A coil spring presses the upper contact of a pole-mounted fuse onto the fuse's cap. This part backs the spring and keeps sleet off it.

Datum: the fixing bolt's axis, on the forged palm's top face; x runs toward the insulator, z up.
- It lies on a contact strip 34 wide and 2 thick. The strip has two round pits, 5 mm across and 1 deep, at x = -9.5, y = ±7.5, to locate this part. Behind x = 22 the strip bends upward.
- A 4 mm steel bracket lies on top. The M8 carriage bolt's square neck, up to 8.6 mm, reaches 1 mm below that bracket.
- The spring, 24 mm outside, pushes up at x = -95.7 with up to 110 N.
- A 6 mm guide rivet slides through there. Its 10 mm head must land on this part.
- Outdoors for thirty years; 40,000 a year.

The spring's 110 N acts 95.7 mm from the bolt, a moment of 10.5 Nm. A flat strip 40 × 1.5 mm has a section modulus of 15 mm³ and would see 700 MPa. Folding the same sheet into a channel 23 mm deep raises the modulus to about 400 mm³ and brings the stress to about 26 MPa. The side walls also shield the spring. So the part is a channel stamped from 1.5 mm galvanised strip.

It is 40 mm wide outside and 37 inside, which leaves the moving strip 1.5 mm a side. It runs from x = 20.5, just short of the strip's bend, to x = -119, beyond the spring. The bolt hole is a 9 mm square for the neck, and the guide hole is 7 mm, so the rivet slides and its head cannot pass. Two half-sheared pegs, 4.8 mm across and 0.75 high, drop into the strip's pits and keep the hood straight without a gauge.

CAD program (CadQuery, mm):

```python
"""Hood."""

import math

import cadquery as cq

BOLT_X = -65
NECK_HOLE = 9
PEGS = [(-9.5, -7.5), (-9.5, 7.5)]
PEG_D = 5
TRUNNION_X = -129.5
KNEE = (-12, 35.5)
LEAN = math.radians(1.6)
ARM_L = 27.5
ARM_Z = 27
CAP_Z = 313
CAP_H = 27
CROWN_R = 15
CROWN_X = (  # centre of the domed tip
    TRUNNION_X + KNEE[0] - ARM_L * math.cos(LEAN) + (CAP_Z + CAP_H - CROWN_R - ARM_Z) * math.sin(LEAN)
)
SEAT_X = CROWN_X - BOLT_X
LEAF_T = 2
HOOD_T, HOOD_W, HOOD_FRONT, HOOD_BACK = 1.5, 40, -119, 20.5
HOOD_TOP, HOOD_PEG_D = LEAF_T + HOOD_T, PEG_D - 0.2
HOOD_SIDE = [(HOOD_BACK, -19.5, 13), (-107, -19.5, 1), (-107, -16, 1), (HOOD_FRONT, -16, 8)]
GUIDE_HOLE = 7


def pegs(z, height, diameter=PEG_D):
    """The pair of locating pegs, from z upward, or downward if the height is negative."""
    return cq.Workplane("XY", origin=(0, 0, z)).pushPoints(PEGS).circle(diameter / 2).extrude(height)


hood = (
    cq.Workplane("XZ")
    .polyline([(HOOD_BACK, HOOD_TOP), *[c[:2] for c in HOOD_SIDE], (HOOD_FRONT, HOOD_TOP)])
    .close()
    .extrude(HOOD_W / 2, both=True)
)
for x, z, radius in HOOD_SIDE:
    hood = hood.edges(cq.selectors.NearestToPointSelector((x, 0, z))).fillet(radius)
hood = hood.edges("|X and >Z").fillet(2 * HOOD_T)

channel = (
    cq.Workplane("XY", origin=(0, 0, LEAF_T - HOOD_W))
    .box(2 * (HOOD_BACK - HOOD_FRONT), HOOD_W - 2 * HOOD_T, HOOD_W, centered=(True, True, False))
    .edges("|X and >Z")
    .fillet(HOOD_T)
)
hood = (
    hood.cut(channel)
    .cut(cq.Workplane("XY").rect(NECK_HOLE, NECK_HOLE).extrude(HOOD_TOP))
    .cut(cq.Workplane("XY").center(SEAT_X, 0).circle(GUIDE_HOLE / 2).extrude(HOOD_TOP))
    # half-sheared into the pits of the leaf
    .union(pegs(LEAF_T, -HOOD_T / 2, HOOD_PEG_D))
    .cut(pegs(HOOD_TOP, -HOOD_T / 2, HOOD_PEG_D))
)

result = hood
```
